This part takes 300 A from a cable clamp to the top of a switch blade, and must also latch the blade and follow small differences in its length. Take as datum the axis of an M10 bolt and the top of the bar it clamps to, which has two 5 mm pits 7.5 mm ahead and 9.5 mm to each side: the blade's dome (14 mm radius, 8.5 mm flat top) arrives from the front and stops with its top 23 mm below and its axis 88 mm ahead, while a coil of 19 mm bore presses down on that axis with 140 N. Behind, a steel tab 26 mm wide has its rear face 23.5 mm back and rises to 45 mm, with the clamp bolt's 10.4 mm square neck at 30.5 mm and the clamp's 7.4 × 3.4 mm tang 13 mm lower; a cover above has a 5 mm peg 12.5 mm ahead and leaves 44 mm of width; 30,000 a year, outdoors.

A single strip as terminal, spring arm and contact saves two joints in the circuit. Hard-rolled copper, 40 × 2.2 mm, gives 88 mm², or 3.4 A/mm² at 300 A. It's stamped in a progressive die and silvered.

The arm slopes down at 30° to a flat with a socket 3 mm deep and 18 mm wide at the rim. The dome enters 2.6 mm and bears on the rim at a 40° slope, which latches it and still lets a firm pull cam it out. The back of the socket is an 18 mm boss that centres the coil. In front, a lip turned up at 50° through a 10 mm radius rides over the arriving dome.

The tail narrows to 26 mm to match the tab, which raises it to 5.2 A/mm² where the clamp's jaw lies against it, and has a square hole for the bolt and a slot for the tang. Two half-sheared pegs and a 5.5 mm hole stop the leaf slewing. Copper relaxes under load, so the coil supplies most of the force.

The part in OpenSCAD (millimetres):

```openscad
// Contact leaf. Terminal pad, latch and contact in one hard-rolled strip; with its spring it presses on the cap with 155 N.
// The origin lies on the bolt's axis at the underside of the bar, 5 mm below the bar's top; x points ahead to the blade, z up.
// Only BOLT_X, BLADE_X, TOP_SEAT, TUBE_Z, FERRULE_Z and CAP_Z count from the middle of the insulator that carries the bar; the leaf uses their differences.

$fn = 96;
eps = 0.01;

// The point that lies length further on, at angle above +x
function step(point, length, angle) = point + length * [cos(angle), sin(angle)];

BOLT_X = 51;
BLADE_X = 139;
TOP_SEAT = 216;
BOLT_HOLE = 11;
SQUARE_HOLE = 11.2;
PEG_HOLE = 5.5;
PEGS = [[7.5, -9.5], [7.5, 9.5]];  // from the bolt's axis; they keep the leaf from slewing on the bar
TUBE_L = 378;
TUBE_Z = -226;
FERRULE_L = 40;
FERRULE_SEAT = 24;
FERRULE_Z = TUBE_Z + TUBE_L - FERRULE_SEAT;
CAP_H = 30;
// a flat-topped dome, which seats all round in the socket's rim at any tilt of the leaf
CROWN_R = 14;
CROWN_FLAT = 8.5;
CROWN_TOP = sqrt(pow(CROWN_R, 2) - pow(CROWN_FLAT / 2, 2));
CAP_Z = FERRULE_Z + FERRULE_L;
SPRING_X = BLADE_X - BOLT_X;
BAR_T = 5;
LEAF_W = 40;
LEAF_T = 2.2;
LEAF_R = 4;
LEAF_SLOPE = 30;
LIP_L = 18;
LIP_ANGLE = 50;
LIP_R = 10;
LEAF_NECK = [14, 28];  // heights between which the tail narrows to the hood's tab
LEAF_PEG_D = 4.7;
LEAF_PEG_H = 1;
SOCKET_D = 12;
SOCKET_H = 3;
LATCH_DEPTH = CROWN_TOP - sqrt(pow(CROWN_R, 2) - pow(SOCKET_D / 2 + SOCKET_H, 2));
HOOD_T = 2.5;
HOOD_FRONT = 110;
KEY_X = 12.5;
TAB_W = 26;
TAB_X = -21;
TAB_TOP = 50;
TOP_CLAMP = 35.5;
EDGE_R = 3;
LEAF_LOW = CAP_Z + CAP_H - LATCH_DEPTH - TOP_SEAT;
TAIL_X = TAB_X - HOOD_T - LEAF_T / 2;
LEAF_ROOT = [19.5, BAR_T + LEAF_T / 2];
LEAF_KNEE = step(LEAF_ROOT, (BAR_T - LEAF_LOW) / sin(LEAF_SLOPE), -LEAF_SLOPE);
LIP_ROOT = [109, LEAF_KNEE[1]];
LIP_END = step(LIP_ROOT, LIP_L, LIP_ANGLE);
LEAF_LINE = [[TAIL_X, TAB_TOP], [TAIL_X, LEAF_ROOT[1]], LEAF_ROOT, LEAF_KNEE, LIP_ROOT, LIP_END];
SLOT_L = 8;
SLOT_W = 4;
SLOT_DROP = 13;
BEND_STEPS = 24;

function heading(p, q) = atan2(q[1] - p[1], q[0] - p[0]);
function normal(angle) = [-sin(angle), cos(angle)];
function reversed(v) = [for (i = [len(v) - 1 : -1 : 0]) v[i]];

// Arc at corner p from heading a to heading b, at distance d to the left of the middle line
function bend(p, a, b, r, d) =
    let (s = sign(b - a),
         centre = step(p, -r * tan(abs(b - a) / 2), a) + s * r * normal(a))
    [for (k = [0 : BEND_STEPS]) centre + (d - s * r) * normal(a + (b - a) * k / BEND_STEPS)];

// One face of the strip, at distance d to the left of the middle line
function strip_face(line, radii, d) =
    let (n = len(line) - 1,
         a = [for (i = [0 : n - 1]) heading(line[i], line[i + 1])])
    concat(
        [line[0] + d * normal(a[0])],
        [for (i = [1 : n - 1]) each bend(line[i], a[i - 1], a[i], radii[i - 1], d)],
        [line[n] + d * normal(a[n - 1])]
    );

// Bent strip along a middle line in XZ
module strip(line, thickness, radius, width, last_radius) {
    n = len(line) - 2;
    radii = [for (i = [1 : n]) (i < n ? radius : last_radius) + thickness / 2];
    rotate([90, 0, 0])
        linear_extrude(width, center = true)
            polygon(concat(
                strip_face(line, radii, thickness / 2),
                reversed(strip_face(line, radii, -thickness / 2))
            ));
}

// Side view of the leaf along x, with rounded corners
module outline() {
    side = [[LEAF_W / 2, -TAB_TOP], [LEAF_W / 2, LEAF_NECK[0]], [TAB_W / 2, LEAF_NECK[1]], [TAB_W / 2, TAB_TOP]];
    offset(r = -EDGE_R) offset(delta = EDGE_R)
        offset(r = EDGE_R) offset(delta = -EDGE_R)
            polygon(concat(side, [for (p = reversed(side)) [-p[0], p[1]]]));
}

// Cutter that rounds the two corners at the end of the lip
module lip_corners() {
    translate([LIP_END[0], 0, LIP_END[1]])
        rotate([0, -LIP_ANGLE, 0])
            linear_extrude(2 * LEAF_T, center = true)
                for (m = [0, 1])
                    mirror([0, m])
                        translate([-EDGE_R, LEAF_W / 2 - EDGE_R])
                            difference() {
                                square(EDGE_R + eps);
                                circle(EDGE_R);
                            }
}

// Cone that stands on height z and reaches eps below it
module socket(z) {
    translate([SPRING_X, 0, z - eps])
        cylinder(h = SOCKET_H + eps, r1 = SOCKET_D / 2 + SOCKET_H + eps, r2 = SOCKET_D / 2);
}

// Pegs that hang from height z and reach eps above it
module pegs(z) {
    for (p = PEGS)
        translate([p[0], p[1], z - LEAF_PEG_H])
            cylinder(h = LEAF_PEG_H + eps, d = LEAF_PEG_D);
}

difference() {
    union() {
        difference() {
            intersection() {
                strip(LEAF_LINE, LEAF_T, LEAF_R, LEAF_W, LIP_R);
                rotate([90, 0, 90])
                    linear_extrude(4 * HOOD_FRONT, center = true)
                        outline();
            }
            lip_corners();
        }
        socket(LEAF_LOW + LEAF_T);
        pegs(BAR_T);
    }
    // The socket latches the cap below and centres the spring above
    socket(LEAF_LOW);
    pegs(BAR_T + LEAF_T);

    translate([0, 0, BAR_T - LEAF_T])
        cylinder(h = 3 * LEAF_T, d = BOLT_HOLE);
    translate([KEY_X, 0, BAR_T - LEAF_T])
        cylinder(h = 3 * LEAF_T, d = PEG_HOLE);

    translate([TAIL_X, 0, TOP_CLAMP])
        cube([2 * LEAF_T, SQUARE_HOLE, SQUARE_HOLE], center = true);
    translate([TAIL_X, 0, TOP_CLAMP - SLOT_DROP])
        rotate([90, 0, 90])
            linear_extrude(2 * LEAF_T, center = true)
                hull()
                    for (s = [-1, 1])
                        translate([s * (SLOT_L - SLOT_W) / 2, 0])
                            circle(d = SLOT_W);
}
```
